We need the rotating outer shell of a drone's direct-drive motor. It carries the magnets round a fixed winding and the propeller on top, at up to 3,840 rpm with 5.2 N m and 137 N of thrust. Heights are from the motor's underside. The steel magnet ring is 98 mm outside and 13 high, from 13 to 26 mm. Fixed parts below end at 12 mm; the coils reach 27.5 mm high and 43 mm out. The shaft is 12.03 mm, with a head 16 mm wide and 1.8 thick resting at 42; a spacer on it stops the hub at 28.5. The propeller seats at 44 mm with four M3 screws at ±14.5 and ±5.5 mm. A rain cap with a 40.15 mm bore fits round the hub, its vanes reaching down to 31. The winding needs cooling air. 1,800 a year.

Magnet seat and shaft bore must run true to each other, so the bell is turned from 6061 with both cut in one chucking. The mill then opens the windows and cuts the threads.

The rim is 102 mm across, with a wall of about 2 mm round the magnet ring. The ring is bonded into a 98.05 mm seat and stops against a step. The rim begins at 13 mm, 1 above the fixed parts, and the roof's underside at 28.5 is 1 above the coils.

The roof is 2.5 mm thick and opened into six windows, which let air out past the coils. The six spokes between them are 7 mm wide. They carry mainly the torque, 5.2 N m / 25 mm / 6 = 35 N each at their inner ends. Thrust goes from the hub straight into the shaft's head, in a pocket 2 mm deep.

The hub is 40 mm across, to fit the cap, and 13 tall above the roof. That gives the propeller's screws 9 mm of blind thread.

CAD program (build123d, mm):

```python
"""Motor bell."""

from collections import namedtuple
from build123d import *

DOWN = (0, 0, -1)
CORNERS = [(1, 1), (-1, 1), (-1, -1), (1, -1)]
STANDING = (Align.CENTER, Align.CENTER, Align.MIN)
PITCH = {3: 0.5, 4: 0.7, 5: 0.8, 6: 1.0}
SINK_D = 6.8  # takes the head of ISO 10642 M3
LEAD = 0.4  # lead-in chamfer of bores and spigots
Drilled = namedtuple("Drilled", "at along d depth kind", defaults=["plain"])  # kind: plain, sink, ream, tap, blind tap
MOTOR_D = 102
BEARING_BORE = 12
WINDOW_ROUND = 4.5
RING_D = 98
RING_H = 13
BOND = 0.05
BELL_Z, BELL_ROOF, BELL_TOP, BELL_STEP_D, BELL_HUB_D, BELL_HUB_TOP = 13, 28.5, 31, 94, 40, 44
BELL_WINDOW, BELL_SPOKE, BELL_SPOKES = (25, 44), 7, 6
SHAFT_HEAD_D = 16
SHAFT_HEAD_H = 2
HUB_SCREW = (14.5, 5.5)  # on a 31 circle


def toward(at, way):
    """A place whose z points along way."""
    return Plane(origin=tuple(at), z_dir=tuple(way)).location


def outline(points, plane=Plane.XY):
    """A flat face through (x, y) corners; a third number rounds that corner."""
    with BuildSketch(plane) as sketch:
        Polygon(*[p[:2] for p in points], align=None)
        for p in points:
            if len(p) > 2:
                fillet(sketch.vertices().sort_by_distance(p[:2])[0], p[2])
    return sketch.sketch


def profile(points):
    """Half a section through a round piece, as (radius, z) corners."""
    return outline(points, Plane.XZ)


def drill(holes):
    """The holes as a solid, to be cut from the piece being built. A blind thread's core runs on for three pitches."""
    with BuildPart(mode=Mode.PRIVATE) as tools:
        for hole in holes:
            with Locations(toward(hole.at, hole.along)):
                Cylinder(hole.d / 2, hole.depth, align=STANDING)
                if hole.kind == "blind tap":
                    Cylinder((hole.d - PITCH[hole.d]) / 2, hole.depth + 3 * PITCH[hole.d], align=STANDING)
                if hole.kind == "sink":
                    Cone(SINK_D / 2, hole.d / 2, (SINK_D - hole.d) / 2, align=STANDING)
    return tools.part


def windows(radii, spoke, count, first):
    """The openings between count spokes, the first spoke at that angle."""
    with BuildSketch() as sketch:
        Circle(radii[1])
        Circle(radii[0], mode=Mode.SUBTRACT)
        with PolarLocations(radii[1] / 2, count, first):
            Rectangle(radii[1] + 2, spoke, mode=Mode.SUBTRACT)
        fillet([v for v in sketch.vertices() if abs(v.Y) > 1e-6], WINDOW_ROUND)
    return sketch.sketch


BELL_HOLES = [Drilled((i * HUB_SCREW[0], j * HUB_SCREW[1], BELL_HUB_TOP), DOWN, 3, 9, "blind tap") for i, j in CORNERS]
SHAFT_SHOULDER = BELL_HUB_TOP - SHAFT_HEAD_H

rim, seat, bore, hub = MOTOR_D / 2, (RING_D + BOND) / 2, BEARING_BORE / 2, BELL_HUB_D / 2
with BuildPart() as bell:
    revolve(profile([(seat, BELL_Z + LEAD), (seat + LEAD, BELL_Z), (rim, BELL_Z), (rim, BELL_TOP - 1), (rim - 1, BELL_TOP), (hub, BELL_TOP), (hub, BELL_HUB_TOP - LEAD), (hub - LEAD, BELL_HUB_TOP),
                     (SHAFT_HEAD_D / 2 + 0.5, BELL_HUB_TOP), (SHAFT_HEAD_D / 2 + 0.5, SHAFT_SHOULDER), (bore + LEAD, SHAFT_SHOULDER), (bore, SHAFT_SHOULDER - LEAD), (bore, BELL_ROOF),
                     (BELL_STEP_D / 2, BELL_ROOF), (BELL_STEP_D / 2, BELL_Z + RING_H), (seat, BELL_Z + RING_H)]))
    extrude(windows(BELL_WINDOW, BELL_SPOKE, BELL_SPOKES, 0), amount=BELL_TOP, mode=Mode.SUBTRACT)
    add(drill(BELL_HOLES), mode=Mode.SUBTRACT)

result = bell.part
```
